We need the pin that a brace's ankle hinge turns on, 40 a year. Measured outward from the ankle-side face of the fixed leaf: the leaf is 3 mm thick, with a 6 mm reamed hole and a 10.5 mm counterbore 1 mm deep. The moving leaf's plain polymer bush, 6 mm in the bore, runs from 3.2 to 7.2 mm. A 9 mm washer closes the joint beyond the bush, drawn up by an M4 screw from outside. The pin must stay put in the fixed leaf while the bush turns on it: about 32 degrees once a second in walking, and 50 degrees in all with squats. The load across it is 130 N in walking and 160 N at worst. The head faces the skin and may not stand proud. Sweat reaches it.

Sweat and a sliding polymer bush call for a smooth stainless surface. The pin is turned in one chucking, of 316L. 303 cuts more freely, but its sulphides start pits in sweat, and a pitted journal wears the bush. 316L needs sharp tools and slower tapping, which matters little at 40 a year. It also galls more readily against a stainless screw, so the M4 screw goes in with medium thread locker, which lubricates the thread while it is drawn up.

The head is 10 mm across and 1 mm thick, flush in its counterbore. Next comes a 6.02 mm seat, a 0.02 mm press in the leaf. The journal is 5.96 mm, which gives the bush 0.04 mm of play. The chamfer at the pin's end leaves 3.8 mm of the bush bearing, so at 160 N it sees 160 / (6 × 3.8) = 7.0 MPa.

The length is 7.3 mm, 0.1 mm past the bush. The screw therefore clamps the washer against the pin's end, and the bush stays free however hard the screw is drawn. The M4 thread runs right through the pin, and a 0.3 mm chamfer leads the bush on.

CAD program (CadQuery, mm):

```python
"""Pivot pin, of stainless steel 316L: 303 would pit in sweat."""

import cadquery as cq

PRESS = 0.02  # a shaft over its reamed hole
RUN = 0.04  # a journal under its bush
LEAD_IN = 0.3
LEAF_T = 3
LOWER_Y = 43.5  # from the middle of the ankle to the fixed leaf's ankle-side face, which is z = 0 on the pin
UPPER_Y = LOWER_Y + LEAF_T + 0.2
BUSH_BORE = 6
BUSH_FLANGE_T = 1
WASHER_Y = UPPER_Y + LEAF_T + BUSH_FLANGE_T + 0.1  # the bush's flange runs on a washer
PIVOT_HEAD_D = 10
PIVOT_HEAD_T = 1
PIVOT_L = WASHER_Y - LOWER_Y

head, seat, journal = PIVOT_HEAD_D / 2, (BUSH_BORE + PRESS) / 2, (BUSH_BORE - RUN) / 2
pin = (
    cq.Workplane("XZ")
    .polyline([(0, 0), (head, 0), (head, PIVOT_HEAD_T), (seat, PIVOT_HEAD_T), (seat, LEAF_T), (journal, LEAF_T + 0.1),
               (journal, PIVOT_L - LEAD_IN), (journal - LEAD_IN, PIVOT_L), (0, PIVOT_L)])
    .close()
    .revolve(360, (0, 0), (0, 1))
    .faces(">Z")
    .workplane(origin=(0, 0, 0))
    .hole(4)  # M4
)

result = pin
```
